In a 310 V motor, something must keep the enamelled coil off the steel along one side of a tooth, and off the next tooth's coil. Sizes in mm; x runs from the motor's axis along the middle of the tooth, y across it.

- The steel's faces in the slot: yoke at x = 23.6; flank at y = 2.3 from there to x = 16.3; then the tip's underside, to radius 15.9 at 12°.
- The slot's middle line lies at 15°. Between it and the wound coil there is about 0.3.
- Stack length 48. At each end an insulating cap continues the tooth's outline for 2.2, then overhangs it by 0.25.
- The coil is wound in place, so the slot must be open until then and covered afterwards.
- Up to about 120 °C, in epoxy.
- Two per tooth, 2.4 million a year.

The caps' overhang is 0.25 and the gap beside the coil about 0.3, so this has to be a thin sheet. PET film of 0.25 fits both. It is formed hot over a ridge and trimmed, which is quick enough for 2.4 million a year and gives bends of 0.5 that stay put.

One strip lies on yoke, flank and tip. It is 52 long, so it stands 2 out of each end of the stack and laps the caps' feet. There the wire can't reach the steel's edge.

At each end of the section the film runs on as a flap: 3.2 at the yoke and 4 at the slot's mouth. The flaps stand open for the winder and are then laid back over the coil along the slot's middle line. They don't meet; about 1.7 stays open between them, where resin can enter.

The part in FreeCAD (millimetres):

```python
"""Slot liner. Its flaps stand open while the tooth is wound, and are then laid down on the coil."""

import math
import FreeCAD as App
import Part
from FreeCAD import Vector

PLAY = 0.03
SLOTS = 12
STATOR_BORE = 30
STACK_L = 48
TOOTH_W, TOOTH_NECK, YOKE_FACE, TIP_ANGLE, TIP_T, SLOT_R = 4.6, 16.3, 23.6, 12, 0.9, 0.5
LINER_T, LINER_OUT, LINER_FLAPS = 0.25, 2, (3.2, 4)  # the liner stands so far out of each end of the stack
LINER_L = STACK_L + 2 * LINER_OUT


def lean(height, angle):
    return height * math.tan(math.radians(angle))


def polar(r, angle):
    return r * math.cos(math.radians(angle)), r * math.sin(math.radians(angle))


def tooth_side():
    """One side of a tooth, from the joint in the yoke to the tip."""
    return [(YOKE_FACE, lean(YOKE_FACE, 180 / SLOTS)), (YOKE_FACE, TOOTH_W / 2), (TOOTH_NECK, TOOTH_W / 2),
            polar(STATOR_BORE / 2 + TIP_T, TIP_ANGLE), polar(STATOR_BORE / 2, TIP_ANGLE)]


def intersect(p, p_dir, q, q_dir):
    """The point where two lines in the XY plane cross, each given by a point and a direction."""
    return p + p_dir * ((q - p).cross(q_dir).z / p_dir.cross(q_dir).z)


def liner_path(open_flaps=False):
    """The liner's outer face. It lies on yoke, tooth and tip, and a flap at each end turns back along the middle of the slot."""
    _, root, neck, tip = (Vector(*c, 0) for c in tooth_side()[:4])
    start, middle = Vector(0, -PLAY / 2, 0), Vector(*polar(1, 180 / SLOTS), 0)
    legs = Vector(0, 1, 0), (tip - neck).normalize()
    outer, inner = intersect(start, middle, root, legs[0]), intersect(start, middle, neck, legs[1])
    if open_flaps:
        return [outer + legs[0] * (LINER_FLAPS[0] - SLOT_R), root, neck, inner + legs[1] * (LINER_FLAPS[1] - SLOT_R)]
    return [outer - middle * LINER_FLAPS[0], outer, root, neck, inner, inner + middle * LINER_FLAPS[1]]


def liner_side(path, depth):
    """Lines and arcs at a depth below the liner's outer face, whose corners have the radius SLOT_R."""
    dirs = [(b - a).normalize() for a, b in zip(path, path[1:])]
    normals = [Vector(-d.y, d.x, 0) for d in dirs]  # out of the slot
    r = SLOT_R - depth
    curves = []
    start = path[0] - normals[0] * depth
    for i, corner in enumerate(path[1:-1]):
        n1, n2 = normals[i], normals[i + 1]
        setback = SLOT_R * math.tan(dirs[i].getAngle(dirs[i + 1]) / 2)
        centre = corner - dirs[i] * setback - n1 * SLOT_R
        a, mid, b = centre + n1 * r, centre + (n1 + n2).normalize() * r, centre + n2 * r
        curves += [Part.LineSegment(start, a), Part.Arc(a, mid, b)]
        start = b
    curves.append(Part.LineSegment(start, path[-1] - normals[-1] * depth))
    return curves


open_flaps = False

path = liner_path(open_flaps)
outside, inside = liner_side(path, 0), liner_side(path, LINER_T)
first_end = Part.LineSegment(inside[0].StartPoint, outside[0].StartPoint)
last_end = Part.LineSegment(outside[-1].EndPoint, inside[-1].EndPoint)
outline = outside + [last_end] + inside[::-1] + [first_end]
profile = Part.Face(Part.Wire([c.toShape() for c in outline]))
profile.translate(Vector(0, 0, -LINER_L / 2))

result = profile.extrude(Vector(0, 0, LINER_L))
Part.show(result)
```
